Between a robot's roll reducer and the ball spline nut that turns its tool shaft sits this flange, in plain view under the arm. From the reducer's output face, upward into it: twelve M3 threads on an 81 mm circle in a 90 mm ring; an O-ring of bore 70 mm and cord 1 mm, let into the face; a 64 mm pilot bore 1.8 mm deep, with a flexing diaphragm above; a thin gear wall of bore 50; a 32 mm tube that spins at 5,000 rpm and ends at +9 mm; and a cam at +19.5. The nut has a 62 × 7 mm flange from -15 to -8 mm, with four screws from below for M4 on a 52 mm circle, and a 42 mm body up to +8. It transmits 27 N m and a tilting moment of about 230 N m, must keep the reducer's grease in without rubbing on the tube, and 200 are needed a year.

The tilt governs: it pulls the most loaded of twelve screws with about 4 × 230 / (12 × 0.081) = 950 N, which an M3 bears. It pulls the nut's four M4 screws harder, with up to 4 × 230 / (4 × 0.052) = 4,400 N each. So these must be of class 12.9, whose preload of about 6.5 kN keeps the joint shut; class 8.8 gives only about 4 kN. The flange is 15 mm thick, so that the nut's flange sinks in flush with 9 mm of metal behind it, pilot included. It is bare and handled, so it is turned from stainless 303, which cuts freely and needs no coating.

A 63.97 mm pilot enters the reducer by 1.2 mm and stays 0.6 mm off the diaphragm.

Grease would run down beside the tube. So a 46 mm boss rises to +18 mm round it, as a dam, with a gap of 0.25 mm over a height of 9 mm. It clears the cam by 1.5 mm and the gear wall by 2 mm. The nut's M4 holes are blind, because grease lies behind them. The M3 heads are counterbored, and open edges are chamfered.

The part in FreeCAD (millimetres):

```python
"""Roll output flange. z = 0 is its lower face, and the reducer's output face lies at z = 15.
ROLL_RECESS, GENERATOR_END and OUTPUT_Z count from the arm's underside, at z = 35."""

import math
import FreeCAD as App
import Part
from FreeCAD import Vector

SLIP = 0.03  # comes off a spigot that is centred in an H7 bore
LEAD_IN = 0.5
EDGE_BREAK = 0.4  # on cut edges that a hand meets
PITCH = {3: 0.5, 4: 0.7, 5: 0.8, 6: 1, 8: 1.25}
TAP_DRILL = {3: 2.5, 4: 3.3, 5: 4.2, 6: 5, 8: 6.8}
CLEARANCE = {3: 3.4, 4: 4.5, 5: 5.5, 6: 6.6, 8: 9}
COUNTERBORE = {3: 6, 4: 8, 5: 9, 6: 11, 8: 14}
DRILL_POINT = 140


def corners(profile):
    """The corners of a turned section that is given as (diameter, z) or (diameter, z, chamfer)."""
    points, out = [Vector(p[0] / 2, 0, p[1]) for p in profile], []
    for k, (here, given) in enumerate(zip(points, profile)):
        neighbours = (points[k - 1], points[(k + 1) % len(points)])
        out += [here + (other - here).normalize() * given[2] for other in neighbours] if len(given) > 2 else [here]
    return out


def turned(profile):
    points = corners(profile)
    section = Part.Face(Part.makePolygon(points + points[:1]))
    return section.revolve(Vector(0, 0, 0), Vector(0, 0, 1), 360)


def clearance(spots, z, m, depth, sunk):
    """Counterbored holes that lie open to the hand: their mouths are chamfered."""
    d, counterbore = CLEARANCE[m], COUNTERBORE[m]
    hole = turned([
        (0, 0), (counterbore + 2 * EDGE_BREAK, 0), (counterbore, EDGE_BREAK),
        (counterbore, sunk), (d, sunk), (d, depth), (0, depth),
    ])
    return [hole.translated(Vector(x, y, z)) for x, y in spots]


def tapped(spots, z, m, thread_depth):
    d, depth = TAP_DRILL[m], thread_depth + 2 * PITCH[m]
    point = d / 2 / math.tan(math.radians(DRILL_POINT / 2))
    hole = turned([(0, 0), (m, 0), (m, thread_depth), (d, thread_depth), (d, depth), (0, depth + point)])
    return [hole.translated(Vector(x, y, z)) for x, y in spots]


def bolt_circle(pcd, count, first=0):
    angles = [math.radians(first + k * 360 / count) for k in range(count)]
    return [(pcd / 2 * math.cos(a), pcd / 2 * math.sin(a)) for a in angles]


class Reducer:
    """Hat-type strain wave unit. z = 0 is the circular spline's face toward the motor; the flexspline's rim lies at z = length."""

    def __init__(self, outer_d, rim_w, length, pilot_d, output_pcd):
        self.outer_d = outer_d
        self.rim_w = rim_w
        self.length = length
        self.pilot_d = pilot_d
        self.output_pcd = output_pcd

    @property
    def output_spots(self):
        return bolt_circle(self.output_pcd, 12, 15)

    @property
    def pilot_depth(self):
        return self.rim_w - 2 * DIAPHRAGM


DIAPHRAGM = 0.6
ROLL_GEAR = Reducer(outer_d=90, rim_w=2.4, length=29, pilot_d=64, output_pcd=81)
ROLL_RECESS = 9
GENERATOR_TUBE = 32
GENERATOR_END = -11
SEAL_GAP = 0.25
OUTPUT_T, OUTPUT_BOSS_D, OUTPUT_BOSS_H = 15, 46, 18
OUTPUT_Z = ROLL_RECESS - ROLL_GEAR.length - OUTPUT_T
SPLINE_NUT_D = 42
SPLINE_FLANGE_D = 62
SPLINE_FLANGE_T = 7
SPLINE_SPOTS = bolt_circle(52, 4)
OUTPUT_HOLES = [
    *clearance(ROLL_GEAR.output_spots, 0, 3, OUTPUT_T, sunk=3.5),
    *tapped(SPLINE_SPOTS, SPLINE_FLANGE_T, 4, 6.2),  # blind, for the grease lies behind them
]

OUTPUT_PILOT_Z, OUTPUT_TOP = OUTPUT_T + ROLL_GEAR.pilot_depth, OUTPUT_T + OUTPUT_BOSS_H
DAM_BORE, DAM_Z = GENERATOR_TUBE + 2 * SEAL_GAP, GENERATOR_END - OUTPUT_Z
OUTPUT_FLANGE = [
    (SPLINE_FLANGE_D + 0.5, 0, LEAD_IN), (ROLL_GEAR.outer_d, 0, LEAD_IN), (ROLL_GEAR.outer_d, OUTPUT_T, EDGE_BREAK), (ROLL_GEAR.pilot_d - SLIP, OUTPUT_T),
    (ROLL_GEAR.pilot_d - SLIP, OUTPUT_PILOT_Z, 0.3), (OUTPUT_BOSS_D, OUTPUT_PILOT_Z), (OUTPUT_BOSS_D, OUTPUT_TOP, LEAD_IN),
    (DAM_BORE, OUTPUT_TOP, LEAD_IN), (DAM_BORE, DAM_Z), (SPLINE_NUT_D, DAM_Z), (SPLINE_NUT_D, SPLINE_FLANGE_T, LEAD_IN), (SPLINE_FLANGE_D + 0.5, SPLINE_FLANGE_T),
]

result = turned(OUTPUT_FLANGE).cut(OUTPUT_HOLES)
Part.show(result)
```
